A robot joint's frameless motor needs a carrier that also holds the rotor's rear bearing and a brake. The rotor runs 0.6 mm from the stator. Datum: face toward the reducer, z toward the back, angles counted from x, mm.

- A front plate centres in the carrier with a pilot 85.06 across and 2.5 long.
- Stator: 85 across, laminations from z = 10.5 to 23.5, windings 81 across and 5.5 longer at each end; 2.8 N m peak.
- The joint housing seats at z = 5, is 110 inside before that and 93.5 beyond. Twelve M4 screws on a 102 circle, half a pitch from a 3 mm dowel at −90°.
- Bearing 30 × 42 × 7, from z = 32.
- Brake: lands at z = 40.5 with a 42 pilot 1.5 high that holds the bearing; three M3 studs at radius 33, at 30°, 150° and 270°, enter 5 mm; 1.6 N m.
- Plugs of 12.8 × 5.2 and 3 × 2.8 pass to the back near −68° and −115°.
- 400 a year.

The 0.6 mm air gap makes alignment the main task. I turn stator seat and bearing seat in one piece of 6061, which also leads the motor's heat to the housing.

One bore of 85.08 mm takes both the front plate's pilot and the stator. The stator is bonded against a step at z = 23.5, and behind it the bore narrows to 82.6 mm, clear of the windings. The outside is 92 mm, so the wall is about 3.5 mm and the cup passes the housing's opening. A 5 mm flange lies between front plate and housing.

The 10 mm floor holds the bearing in a 42.01 mm seat against a 1.5 mm lip, and the brake's pilot closes it from behind. Three M3 threads are 6.5 mm deep. The plugs pass holes of 14 and 4.5 mm. The larger leaves only 1 mm of wall to the bearing seat, and drilling could bulge it, so both holes are drilled before that seat is bored to size with light cuts.

The model, in build123d:

```python
"""Shoulder motor cup. z = 0 is the joint's output seam; the brief's datum, the face toward the reducer, lies at z = 34.5."""

import math
from dataclasses import dataclass
from build123d import *

EDGE = 0.5  # lead-in chamfer of turned edges
BOND = 0.08  # added to the stator's diameter for its bonded seat
PRESS = 0.02  # half of it is added to the bearing's diameter for its seat
CLEAR = {2.5: 2.9, 3: 3.4, 4: 4.5, 5: 5.5, 6: 6.6, 8: 9}  # ISO 273 clearance holes
SEAM = 0.5
SEAM_SCREWS = 8
PILOT = 2
PIN = 3
WAVE_SPRING = 1.5
BRAKE_FLANGE = 3
READER_T = 2
BEARING_LIP = 1.5
BRAKE_PILOT = 1.5
RING_GAP = 0.5
GUIDE_RIM = 1.5
TIE = (2.5, 1)


@dataclass(frozen=True)
class Socket:
    """A keyed board socket with its plug in it, at catalogue sizes."""

    name: str
    sold_as: str
    header: tuple  # width, depth, height
    legs: tuple  # behind the header: width, depth
    plug: tuple  # width, length outside the header, height
    level: float  # of the cores, over the board
    pitch: float = 0  # between two cores that leave singly
    latch: float = 0  # height of one that stands over the plug
    holes: tuple = ()  # in the board, by rows: how far behind the header's mouth, diameter, count, pitch

    passage = property(lambda k: math.ceil(2 * math.hypot(k.plug[0], k.plug[2]) + 0.1) / 2)  # the hole that its plug goes through


XT30 = Socket("Arm power socket", "AMASS XT30PW-M socket with XT30U-F plug, 2 poles, 15 A, 30 A peak", (13.4, 9.1, 5.2), (8.5, 5.8), (10.2, 10, 5.2), 2.6, 5,
              holes=((13.1, 1.9, 2, 5), (3.1, 1, 2, 11)))
MR30 = Socket("Arm motor socket", "AMASS MR30PW-M socket with MR30-F plug, 3 poles, 15 A, 30 A peak", (15.5, 9.1, 5.2), (10, 5.7), (12.8, 10, 5.2), 2.6,
              holes=((13.2, 1.9, 3, 3.5), (3.2, 1, 2, 13)))
ZE_4 = Socket("Signal socket", "JST socket SM04B-ZESS-TB with latching plug ZER-04V-S, 4 poles, 2 A", (10.6, 7.5, 5.8), (5.3, 2), (7.5, 2.5, 5), 3)
GH_2 = Socket("Brake socket", "JST socket SM02B-GHS-TB with latching plug GHR-02V-S, 2 poles, 1 A", (5.8, 4.1, 4.3), (1.9, 1.1), (3.8, 2.2, 4.2), 2)
SH_2 = Socket("Thermistor socket", "JST socket SM02B-SRSS-TB with plug SHR-02V-S, 2 poles, 1 A", (4, 4.3, 3), (1.6, 1.1), (3, 2, 2.8), 1.5)
THICK = (2.4, 2.4, 2)
BEND = 3.1  # radius of a cable's bends, in diameters


@dataclass(frozen=True)
class Deck:
    """A round board with a flat, and the guide in its middle hole."""

    name: str
    screw: float
    post_r: float
    post_angles: tuple
    board_d: float
    board_hole: float
    board_flat: float
    guide_bore: float
    saddle: float  # the way that the bus leaves the middle hole
    cores: tuple
    sockets: dict  # by use: kind, and x, y and heading of the cable where it leaves the plug

    posts = property(lambda k: circle(2 * k.post_r, k.post_angles))
    lane = property(lambda k: k.cores[0] + 0.2)  # the cores lie side by side on the saddle
    saddle_w = property(lambda k: 3 * k.lane + 0.6)
    tie_r = property(lambda k: k.board_hole / 2 + GUIDE_RIM + TIE[0] / 2 + 0.25)


@dataclass(frozen=True)
class Stack(Deck):
    """Brake, encoder reader and driver board at the back of a joint. The bus goes down past the board's flat into the branch."""

    post_l: float
    brake_d: float
    encoder_d: tuple  # output ring, motor ring
    lead: float  # thickness of the motor's flat lead

    lead_r = property(lambda k: k.post_r - 1)
    leads = property(lambda k: {"motor": k.lead, "thermistor": 1, "brake": 1})

    def rise(k, use):
        """Where a lead comes up round the board's edge, in line with its plug."""
        _, x, y, way = k.sockets[use]
        at, ahead = Vector(x, y), polar(1, way)
        return at + ahead * (math.sqrt(at.dot(ahead) ** 2 + (k.board_d / 2 + (BEND - 0.1) * min(k.leads[use], 1.45)) ** 2 - at.length**2) - at.dot(ahead))

    def lead_angle(k, use):
        return round(math.degrees(math.atan2(k.rise(use).Y, k.rise(use).X)))

    def plug_holes(k, z):
        """Place and size of the holes in the motor cup that the stator's two plugs pass."""
        sizes = {use: k.sockets[use][0].passage for use in ("motor", "thermistor")}
        return [(Pos(polar(min(k.lead_r, k.post_r + 3 - d / 2 - (k.screw < 3)), k.lead_angle(use), z)), d) for use, d in sizes.items()]


POST_ANGLES = (30, 150, 270)
ARM_STACK = Stack("Arm", 3, 33, POST_ANGLES, 76, 22, 29, 18, 180, THICK, post_l=22, brake_d=58, encoder_d=(38, 52), lead=2.2, sockets={
    "shaft power": (XT30, -15.5, -19.9, 180), "shaft signal": (ZE_4, -24.5, 0, 0), "branch power": (XT30, -6.6, 25.7, 50), "branch signal": (ZE_4, 10, 26, 100),
    "motor": (MR30, 21.5, -12, 258), "thermistor": (SH_2, -16, -34, 245), "brake": (GH_2, -32, -20, 212)})


@dataclass(frozen=True)
class Size:
    """One size of joint. z runs from the output seam to the cap, and the branch points to +y."""

    name: str
    d: float  # barrel
    reach: float  # seam to the branch's axis
    branch: float
    rim: float  # middle of the slanted opening, above the branch's axis
    crown: float  # top of the cap, likewise
    crown_slope: float
    crown_r: float
    cap_screw: float
    cap_circle: float
    cap_angles: tuple
    band: float
    wall: float
    ledge: float
    screw: float
    bolts: tuple  # in the reducer's flange, in its circular spline
    dowel_angle: float
    past_tip: float  # a radial screw's blind hole goes so far past its tip
    spigot: float
    gear: tuple  # outside, its bolt circle, circular spline, its bolt circle, pitch circle
    gear_l: tuple  # circular spline, bearing, hat flange
    flanges: tuple  # front plate, motor cup
    bearing: tuple  # bore, outside, width
    seal: tuple  # outside, width
    nose_seal: tuple  # bore, outside, width
    tail_bearing: tuple  # bore, outside, width; the cable tube runs in it
    hub: tuple  # across the flats, over the corners, seat of the encoder ring
    stator: tuple  # outside, bore, stack, end winding
    rotor_bore: float
    cup_d: float
    shaft_bore: float
    tube_bore: float
    stack: Stack
    bus_y: float  # where the bus meets the branch's axis
    o_rings: tuple  # bore and cord, on the circular spline and on the flexspline's rim
    torque: tuple  # motor, brake, joint rated, joint peak, N m

    r = property(lambda s: s.d / 2)
    spigot_end = property(lambda s: -SEAM - s.band - EDGE)
    screw_z = property(lambda s: -SEAM - s.band / 2)
    opening = property(lambda s: s.cup_d + 1.5)
    spline_z = property(lambda s: -SEAM - PILOT)
    ring_z = property(lambda s: s.spline_z + s.gear_l[0] + 0.5)
    hat_z = property(lambda s: s.ring_z + s.gear_l[1])
    plate_z = property(lambda s: s.hat_z + s.gear_l[2])
    cup_z = property(lambda s: s.plate_z + s.flanges[0])
    seat_z = property(lambda s: s.cup_z + s.flanges[1])
    front_z = property(lambda s: s.plate_z + 1 + WAVE_SPRING)
    stator_z = property(lambda s: s.front_z + s.bearing[2] + 0.5 + s.stator[3])
    wall_z = property(lambda s: s.stator_z + s.stator[2] + s.stator[3] + 1.5)  # the motor cup's floor
    rear_z = property(lambda s: s.wall_z + BEARING_LIP)
    hub_z = property(lambda s: s.rear_z + s.bearing[2])
    brake_z = property(lambda s: s.hub_z + BRAKE_PILOT)
    disc_z = property(lambda s: s.brake_z + BRAKE_FLANGE)
    board_z = property(lambda s: s.brake_z + BRAKE_FLANGE + s.stack.post_l)
    encoder_z = property(lambda s: s.board_z - 10)
    tail_z = property(lambda s: s.encoder_z + 1 - s.tail_bearing[2])
    track_z = property(lambda s: s.board_z - READER_T - RING_GAP)  # the magnet tracks of both rings
    tube_start = property(lambda s: s.spigot_end + 1)
    tube_end = property(lambda s: s.board_z - 1.5)
    hat_d = property(lambda s: s.gear[1] - 12)  # bore of the flexspline's rim
    seat_d = property(lambda s: s.bearing[0] - 1)  # both ends of the rotor shaft
    flat = property(lambda s: s.seat_d / 2 - 0.4)
    angles = property(lambda s: spaced(SEAM_SCREWS))
    gear_angles = property(lambda s: spaced(s.bolts[0]))
    output_angles = property(lambda s: spaced(s.bolts[1], s.angles[0]))
    tube_d = property(lambda s: s.tail_bearing[0])


LARGE = Size("Shoulder", d=125, reach=71, branch=75.5, rim=42, crown=72, crown_slope=4, crown_r=8, cap_screw=3, cap_circle=110, cap_angles=(0, 60, 120, 180, 240, 300), band=11.5,
             wall=4.5, ledge=12, screw=4, bolts=(12, 16), dowel_angle=90, past_tip=3, spigot=112, gear=(110, 102, 85, 77, 64), gear_l=(10.5, 18, 3), flanges=(5, 5), bearing=(30, 42, 7), seal=(40, 5),
             stator=(85, 63, 13, 5.5), rotor_bore=51, cup_d=92, shaft_bore=23, tube_bore=18, nose_seal=(26, 34, 4), tail_bearing=(20, 27, 4), hub=(33, 37, 31), stack=ARM_STACK,
             bus_y=57, o_rings=((67, 1.5), (92, 1.5)), torque=(1.4, 1.6, 87, 204))
DOWN = (Align.CENTER, Align.CENTER, Align.MAX)


def polar(r, angle, z=0):
    return Vector(r * math.cos(math.radians(angle)), r * math.sin(math.radians(angle)), z)


def circle(d, angles, z=0):
    """Places on a bolt circle."""
    return [Pos(polar(d / 2, a, z)) for a in angles]


def spaced(count, start=270):
    """Even angles, the first half a pitch past the start."""
    return [start + (k + 0.5) * 360 / count for k in range(count)]


def under(places):
    """The same places, their z pointing the other way."""
    return [p * Rot(180, 0, 0) for p in places]


def half_section(*points, edge=EDGE):
    """The section of a turned piece from (diameter, z) pairs, with its square outer corners broken."""
    ring = [Vector(d / 2, z) for d, z in points]
    if sum(a.cross(b).Z for a, b in zip(ring, ring[1:] + ring[:1])) < 0:
        ring.reverse()
    outline = []
    for before, p, after in zip(ring[-1:] + ring, ring, ring[1:] + ring[:1]):
        a, b = before - p, after - p
        size = min(edge, a.length / 3, b.length / 3)
        square = size and p.X > 0 and b.normalized().cross(a.normalized()).Z > 0.99
        outline += [p + a.normalized() * size, p + b.normalized() * size] if square else [p]
    with BuildSketch(Plane.XZ) as section:
        Polygon(*outline, align=None)
    return section.sketch


def bore(places, d, depth):
    """Holes down from each place, in the piece that is being built."""
    with Locations(*places):
        Cylinder(d / 2, depth, align=DOWN, mode=Mode.SUBTRACT)


def drill(places, d, depth):
    """Holes that end in the drill's point, which here comes out in front of the floor."""
    bore(places, d, depth)
    with Locations(*[p * Pos(0, 0, -depth) for p in places]):
        Cone(0, d / 2, 0.3 * d, align=DOWN, mode=Mode.SUBTRACT)


def cut_gear_holes(s, z, depth):
    bore(under(circle(s.gear[1], s.gear_angles, z)), CLEAR[s.screw], depth)
    bore(under(circle(s.gear[1], [270], z)), PIN + 0.1, depth)


s = LARGE

k, outside, seat, room = s.stack, s.gear[0] - 0.3, s.stator[0] + BOND, s.stator[0] - 2.4
stop, lip, bearing = s.stator_z + s.stator[2], s.bearing[1] - 3.5, s.bearing[1] + PRESS / 2
with BuildPart() as part:
    revolve(half_section((seat, s.cup_z), (outside, s.cup_z), (outside, s.seat_z), (s.cup_d, s.seat_z), (s.cup_d, s.brake_z), (bearing, s.brake_z), (bearing, s.rear_z),
                         (lip, s.rear_z), (lip, s.wall_z), (room, s.wall_z), (room, stop), (seat, stop)), Axis.Z)
    cut_gear_holes(s, s.cup_z, s.flanges[1])
    bore(circle(2 * k.post_r, POST_ANGLES, s.brake_z), k.screw, 6.5)
    for at, d in k.plug_holes(s.brake_z):
        drill([at], d, s.brake_z - s.wall_z + 2)

result = part.part
```
